Design the shaft piece that joins a hollow motor's rotor to a roller screw and carries the screw's thrust into its bearings. From its rear end, along the axis, it carries a resolver rotor (bore 20, 0 to 16 mm, locked by a set screw), a brake disc with a 24 mm hexagon near 18, a KM6 locknut (M30 x 1.5) from 30 to 37, and two bearings of 30 mm bore from 37 to 69. The motor's steel tube, 41 inside and 47 outside, starts at 72. The screw's shoulder, 20 mm across, bears at 79; its shank is 16 mm, 28 long, with an M8 thread in its rear end and a 4 x 24 cross pin at 74.5. The screw must come out forward for service. Loads are 13.5 kN either way and 13 N m at up to 4,500 rpm; 300 a year.

The screw's 20 mm shoulder presses on what is left of the hub's face round the bore and slot, about 75 mm². At 13.5 kN that is 180 MPa, and the preload that holds the screw against a pull of the same size about doubles it. So I use 42CrMo4, turned, milled and ground on its fits.

The outside grows from rear to front: 20, hexagon, 30, 38, 47. Bearings, locknut, brake and resolver therefore all go on from the rear. The hexagon's corners are trimmed to 27.5 mm so that the locknut passes over them, and a spanner holds the hub there too.

The motor's tube presses onto a 7 mm spigot with 0.07 mm of interference. The screw's cross pin lies in a 4.1 mm slot, open to the front, so pin and screw slide out together. At 13 N m each end of the pin carries about 650 N. An M8 screw from the rear, its head sunk 29 mm deep, draws the shank in. The resolver's seat has a flat for its set screw.

The part in OpenSCAD (millimetres):

```openscad
// Rotor hub.

$fn = 96;
eps = 0.01;

CLEARANCE_M8 = 9;
SLIP_PLAY = 0.03;
PRESS = 0.07;
BEARING_GRIP = 0.01;
BEARING_BORE = 30;
BEARING_W = 16;
BEARING_S = 43;
PLATE_S = BEARING_S + 2 * BEARING_W;
TUBE_D = 47;
TUBE_BORE = 41;
TUBE_S = 78;  // its wall is closed, and keeps the screw's grease from the motor
RESOLVER_BORE = 20;
RESOLVER_L = 16;
RESOLVER_S = 6;
RESOLVER_FLAT_Y = 9.5;
HUB_FACE_S = 85;
HUB_SHOULDER_D = 38;
HUB_RELIEF_D = 27.7;
RELIEF_W = 2.5;
HEXAGON = 24;
HEXAGON_D = 27.5;
HEXAGON_L = 11;
DRAW_SINK_D = 14;
DRAW_SINK = 29;
// takes the screw's cross pin, which slides out forward with it
DRIVE_SLOT_L = 28;
DRIVE_SLOT_W = 4.1;
DRIVE_SLOT_DEPTH = 7.5;
SHANK_D = 16;
SHANK_L = 28;
HUB_L = HUB_FACE_S - RESOLVER_S;
HUB_SHOULDER_Z = PLATE_S - RESOLVER_S;
HUB_FLANGE_Z = TUBE_S - RESOLVER_S;
HUB_THREAD_Z = RESOLVER_L + HEXAGON_L;
HUB_RELIEF_Z = BEARING_S - RESOLVER_S - RELIEF_W + 1;

// [diameter, z, chamfer]
HUB_OUTSIDE = [
    [RESOLVER_BORE - SLIP_PLAY, 0, 0.5],
    [RESOLVER_BORE - SLIP_PLAY, RESOLVER_L],
    [HEXAGON_D, RESOLVER_L, 0.8],
    [HEXAGON_D, HUB_THREAD_Z],
    [BEARING_BORE, HUB_THREAD_Z, 1],
    [BEARING_BORE, HUB_RELIEF_Z],
    [BEARING_BORE + BEARING_GRIP, HUB_RELIEF_Z + RELIEF_W],
    [BEARING_BORE + BEARING_GRIP, HUB_SHOULDER_Z],
    [HUB_SHOULDER_D, HUB_SHOULDER_Z],
    [HUB_SHOULDER_D, HUB_SHOULDER_Z + 1],
    [TUBE_D, HUB_SHOULDER_Z + 1],
    [TUBE_D, HUB_FLANGE_Z],
    [TUBE_BORE + PRESS, HUB_FLANGE_Z],
    [TUBE_BORE + PRESS, HUB_L, 0.5]
];
HUB_SEAT_Z = HUB_L - SHANK_L - 2;
HUB_INSIDE = [
    [DRAW_SINK_D, 0],
    [DRAW_SINK_D, DRAW_SINK],
    [CLEARANCE_M8, DRAW_SINK],
    [CLEARANCE_M8, HUB_SEAT_Z],
    [SHANK_D, HUB_SEAT_Z],
    [SHANK_D, HUB_L, 0.5]
];

// The corners of an outline, each broken by its third number.
// End faces run inward (-1) from an outside, outward (1) from a bore.
function chamfered(steps, faces = -1) =
    let (
        last = steps[len(steps) - 1],
        run = concat([[steps[0][0] + faces, steps[0][1]]], steps, [[last[0] + faces, last[1]]])
    )
    [
        for (i = [1 : len(steps)])
            let (d = run[i][0], z = run[i][1], size = run[i][2])
            each is_undef(size)
                ? [[d, z]]
                : [for (p = [run[i - 1], run[i + 1]])
                    [d + 2 * size * sign(p[0] - d), z + size * sign(p[1] - z)]]
    ];

// The profile that revolves about Z into a turned piece.
module half_section(outside, inside) {
    outer = chamfered(outside);
    bore = chamfered(inside, 1);
    polygon([
        for (p = outer) [p[0] / 2, p[1]],
        for (i = [len(bore) - 1 : -1 : 0]) [bore[i][0] / 2, bore[i][1]]
    ]);
}

// A plain ring or groove.
module band(bore, outside, z, width) {
    rotate_extrude()
        translate([bore / 2, z])
            square([(outside - bore) / 2, width]);
}

module hexagon_cut() {
    translate([0, 0, RESOLVER_L - eps])
        linear_extrude(HEXAGON_L + eps)
            difference() {
                circle(d = BEARING_BORE);
                circle(r = HEXAGON / 2 / cos(30), $fn = 6);
            }
}

module resolver_flat() {
    translate([-RESOLVER_BORE / 2, RESOLVER_FLAT_Y, -eps])
        cube([RESOLVER_BORE, RESOLVER_BORE, RESOLVER_L + eps]);
}

module drive_slot() {
    translate([0, 0, HUB_L - DRIVE_SLOT_DEPTH])
        linear_extrude(DRIVE_SLOT_DEPTH + eps)
            hull()
                for (side = [-1, 1])
                    translate([0, side * (DRIVE_SLOT_L - DRIVE_SLOT_W) / 2])
                        circle(d = DRIVE_SLOT_W);
}

module hub() {
    difference() {
        rotate_extrude() half_section(HUB_OUTSIDE, HUB_INSIDE);
        band(HUB_RELIEF_D, BEARING_BORE + 1, HUB_RELIEF_Z, RELIEF_W);
        hexagon_cut();
        resolver_flat();
        drive_slot();
    }
}

hub();
```
